Under a window robot a leaning mesh disc sprays water past this guard, which covers the disc's soft holder and presses it against the tank. Take the robot's middle as datum, with the glass at z = 0. The chassis floor, z = 25 to 27, has a U-shaped opening 22.3 mm wide, from x = -38.25 (round end) to -58.25. The tank's underside is at z = 31. From it a round sump, 16.8 mm across and centred at x = -48.25, reaches down into the guard; it ends in a face that leans with the disc, 1.5 mm above the disc's middle, and the holder is pressed against that face. The disc's centre is at x = -48.2, z = 20.5, and it leans 40° so that it sprays outward. Its holder is 19 mm across and 3.5 mm thick, to be squeezed to 3 mm, half of that on each side of the disc. Two 0.8 mm wires leave toward -y above the chassis floor. It gets wet; 50,000 a year.

The guard is a wet, lightly loaded cup, so ABS serves. It is moulded with a straight pull.

The U-shaped body, 22 mm wide and 19.7 mm long, drops through the chassis opening with 0.15 mm round it. Two side tabs, 1.5 mm thick, rest on the chassis floor. The walls end at z = 30.9, 0.1 mm under the tank, so the tank traps the guard and no screws are needed.

Its floor leans with the disc. The inner face lies 1.5 mm below the disc's middle, which squeezes the holder to its 3 mm. The floor is 1.5 mm thick, and the room inside is 19.2 mm wide at the disc's middle, for the 19 mm holder. Toward the round end the walls close in and press up to 0.4 mm into the holder's upper edge on each side; that edge is soft and lies outside the sump, so it gives way upward.

The spray leaves by a 9 mm hole. It runs upright, not square to the leaning face, because the mould opens that way. A shallow 15 mm recess surrounds it, and a 0.8 mm rim edges the face. A notch in the -y wall, above the chassis floor, lets the wires out.

CAD program (CadQuery, mm):

```python
"""Nozzle guard."""

import math
import cadquery as cq

WALL = 2
DRAFT = 1
CLOTH_T = 3
FLOOR_Z = 25
FLOOR_TOP = FLOOR_Z + WALL
TANK_Z = 31
GUARD_X, GUARD_W = (-58.1, -38.4), 22
GUARD_WALL = 1.3
GUARD_RIM = 0.8
GUARD_TAB = (12, 2.5, 1.5)
NOZZLE_X, NOZZLE_D, NOZZLE_RING_D = -48.6, 9, 15
MESH_AT = (-48.2, 0, 20.5)
MESH_TILT = 40
HOLDER_GAP = 3


def oblong(x0, x1, y0, y1):
    return cq.Workplane("XY").center((x0 + x1) / 2, (y0 + y1) / 2).rect(x1 - x0, y1 - y0)


def u_plan(nose, end, width):
    """A U with its round nose at x = nose and its square end at x = end."""
    half = math.copysign(width / 2, end - nose)
    return (
        cq.Workplane("XY")
        .moveTo(nose + half, half)
        .threePointArc((nose, 0), (nose + half, -half))
        .lineTo(end, -half)
        .lineTo(end, half)
        .close()
    )


def prism(plan, z0, z1, draft=DRAFT):
    """The plan at z0, extruded to z1 and narrowing on the way."""
    solid = plan.extrude(abs(z1 - z0), taper=draft)
    return (solid if z1 > z0 else solid.mirror("XY")).translate((0, 0, z0))


def bore(at, d, z0, z1):
    return cq.Workplane("XY", origin=(at[0], at[1], z0)).circle(d / 2).extrude(z1 - z0)


def mesh_side(rise):
    """All the space above the mesh plane, raised by rise."""
    return (
        cq.Workplane("XY", origin=MESH_AT)
        .transformed(rotate=(0, MESH_TILT, 0))
        .workplane(offset=rise)
        .box(200, 200, 200, centered=(True, True, False))
    )


def above(solid, rise):
    return solid.intersect(mesh_side(rise))


def below(solid, rise):
    return solid.cut(mesh_side(rise))


def guard_plan(grow):
    return u_plan(GUARD_X[1] + grow, GUARD_X[0] - grow, GUARD_W + 2 * grow)


SUMP_AT = ((GUARD_X[0] + GUARD_X[1]) / 2, 0)

face, top = -HOLDER_GAP / 2 - GUARD_WALL - 0.2, TANK_Z - 0.1
guard = above(prism(guard_plan(0), FLOOR_TOP, CLOTH_T), face - GUARD_RIM)
# a rim stands round the face, open at its outer end
rim_plan = u_plan(GUARD_X[1] - GUARD_WALL, GUARD_X[0] - WALL, GUARD_W - 2 * GUARD_WALL)
guard = guard.cut(below(prism(rim_plan, CLOTH_T, FLOOR_TOP), face))
guard = guard.union(prism(guard_plan(0), FLOOR_TOP, top))
tab = (
    cq.Workplane("XY", origin=(SUMP_AT[0] - 2, 0, FLOOR_TOP))
    .rect(GUARD_TAB[0], GUARD_W + 2 * GUARD_TAB[1])
    .extrude(GUARD_TAB[2])
    .edges("|Z")
    .fillet(1)
)
guard = guard.union(tab)
guard = guard.cut(above(prism(guard_plan(0.1 - GUARD_WALL), top, CLOTH_T), -HOLDER_GAP / 2))
guard = guard.cut(below(bore((NOZZLE_X, 0), NOZZLE_RING_D, CLOTH_T, FLOOR_TOP), face + 0.4))
guard = guard.cut(bore((NOZZLE_X, 0), NOZZLE_D, CLOTH_T, top))
# way out for the atomiser's leads
leads = oblong(GUARD_X[0] + GUARD_WALL + 0.3, GUARD_X[0] + 7, -GUARD_W, -GUARD_W / 4)
guard = guard.cut(prism(leads, top, FLOOR_TOP))

result = guard
```
